Behind the pull knob of a thin sheet-steel door, something has to spread the pull of the knob's screw and give the door's magnet a face to hold. Take the 4.2 mm screw as datum. The magnet's round face, 16 mm across, is centred 35 mm above it and pulls with 18 N; it can be set to suit this part's thickness. The door is flat here over a width of 28 mm, from 25 mm below the screw to 55 mm above, and patterned beyond. The door stands outdoors. We need 20,000 a year.

One flat plate can do both jobs, since screw and magnet are only 35 mm apart. It has to be magnetic, and thicker than the door's thin sheet, so that it stiffens the spot and gives the magnet more steel. I choose 1.5 mm DC01.

At 24 mm wide it stays 2 mm inside the flat on each side and 4 mm outside the magnet. It is 68 mm long: 20 mm below the screw and 48 mm above, which puts its end 5 mm past the magnet's rim. The corners are rounded to 4 mm, and a 4.5 mm hole clears the screw, which bites in the knob.

A compound die pierces and blanks it in one stroke. It is tumbled, spot welded to the door and powder coated with it, so it needs no fasteners.

CAD program (FreeCAD, mm):

```python
"""Strike plate. The origin is the middle of its lower end, on the face that meets the door; Y points up, Z out through the door.
The screw's hole is at Y = 20. STRIKE_Y and PULL_Y are the heights of plate and screw above the door's lower edge."""

import FreeCAD as App
import Part
from FreeCAD import Vector

CLEAR_M4 = 4.5
CATCH_W = 24
STRIKE_Y, STRIKE_H, STRIKE_T = 420, 68, 1.5
PULL_Y = 440

plate = Part.makeBox(CATCH_W, STRIKE_H, STRIKE_T, Vector(-CATCH_W / 2, 0, -STRIKE_T))
corners = [e for e in plate.Edges if e.BoundBox.ZLength > STRIKE_T / 2]
plate = plate.makeFillet(4, corners)

hole = Part.makeCylinder(CLEAR_M4 / 2, STRIKE_T + 2, Vector(0, PULL_Y - STRIKE_Y, -STRIKE_T - 1))
plate = plate.cut(hole)

result = plate
Part.show(result)
```
